A thin plastic cover on a robot's wrist has to be held down at its middle and taken off now and then with nothing more than a screwdriver blade. Design the piece that holds it.
- The cover is 3 mm thick, has a 40.4 mm hole and lies on an aluminium floor.
- Under the hole the aluminium has a 40 mm bore, 32 mm deep from that floor, with a 0.8 mm lead-in.
- The piece also closes the bore against coolant jets and chips.
- It may stand up to 6 mm above the cover.
- It carries nothing but the cover's own weight, under 100 g, in any position of the arm.
- 40 a year.

I hold the cover with a plug that a seal grips, because the bore must be closed anyway and one O-ring then does both jobs. No thread is needed to hold it.

The stem is 39.9 mm and reaches 12 mm into the bore, an easy sliding fit. Its groove is 4 mm wide and leaves 2.4 mm between its floor and the bore, so a 3 mm O-ring is squeezed by 20 %. That friction, about 30 N, is enough for a cover that weighs under 100 g, but not for the air that the ring shuts in. The ring seals as it enters the bore, with 26 mm still free ahead of the stem, and 20 mm are left when the button is down. Without a vent that raises the air's pressure by 0.3 bar, which pushes on the 40 mm bore's area with 38 N, and the button creeps out again. So a 3.3 mm hole runs through its middle, tapped M4 for 8 mm from the head. A slotted set screw M4 x 6 of stainless steel, with PTFE tape, shuts it once the button is down. It comes out first when the button is taken off, so that no suction holds the button; a 3 mm blade passes the thread's 3.3 mm core and fits both its slot and the step under the head. If the wrist then warms by 40 K, the air pushes with only 17 N.

In its groove the O-ring is 41.2 mm across, more than the cover's 40.4 mm hole, whose edge could nick it. So the stem goes through the cover first, then the ring goes into its groove, and both are pressed in together. They come off together too: the blade only starts the button, and fingers then draw it out with the cover still on its stem.

Above the cover a 44 mm shoulder presses on the rim of its hole. The head then widens to 48 mm, but only 1.2 mm higher up, which leaves a step 2 mm deep all round for the blade. The head stands 4 mm proud.

It is turned from black acetal rod: light, rustproof, and soft enough not to scratch the bore. The stem's end has a 0.8 mm chamfer to lead it in.

CAD program (build123d, mm):

```python
"""Cap button."""

import math
from build123d import *

LEAD = 0.8  # chamfer on the stem's end and on the head's upper edge
GROOVE_DEPTH = 2.4
GROOVE_WIDTH = 4
R5_PILOT = 20
LOBE_DEPTH = 3
BUTTON_R = 24


def shape(points, plane=Plane.XY):
    with BuildSketch(plane) as sketch:
        Polygon(*points, align=None)
    return sketch.sketch


def turn(profile, frame=Plane.XY, mode=Mode.ADD):
    """Revolves (radius, height) about the frame's z axis."""
    revolve(shape(profile, Plane(frame.origin, frame.x_dir, -frame.y_dir)), Axis(frame.origin, frame.z_dir), mode=mode)


def disc(r, low, high, bore=0):
    return [(bore, low), (r, low), (r, high), (bore, high)]


def broken(profile, corners, size=LEAD):
    """The profile with those corners chamfered."""
    points = []
    for k, p in enumerate(profile):
        if k in corners:
            points += [tuple(a + (b - a) * size / math.dist(p, q) for a, b in zip(p, q)) for q in (profile[k - 1], profile[(k + 1) % len(profile)])]
        else:
            points.append(p)
    return points


def groove(r, middle):
    return disc(r + 1, middle - GROOVE_WIDTH / 2, middle + GROOVE_WIDTH / 2, r - GROOVE_DEPTH)


BUTTON = broken([(0, -12), (R5_PILOT - 0.05, -12), (R5_PILOT - 0.05, LOBE_DEPTH), (BUTTON_R - 2, LOBE_DEPTH), (BUTTON_R - 2, LOBE_DEPTH + 1.2), (BUTTON_R, LOBE_DEPTH + 1.2),
                 (BUTTON_R, LOBE_DEPTH + 4), (0, LOBE_DEPTH + 4)], [1, 6])
BUTTON_GROOVE = (R5_PILOT, -6)  # it slides in and its O-ring holds it; a blade goes under its rim
# The vent lets the air out of the bore: drilled 3.3 right through, and tapped M4 for 8 from the head. A set screw shuts it last.
VENT = [(0, -13), (1.65, -13), (1.65, LOBE_DEPTH - 4), (2, LOBE_DEPTH - 4), (2, LOBE_DEPTH + 5), (0, LOBE_DEPTH + 5)]

with BuildPart() as button:
    turn(BUTTON)
    turn(groove(*BUTTON_GROOVE), mode=Mode.SUBTRACT)
    turn(VENT, mode=Mode.SUBTRACT)

result = button.part
```
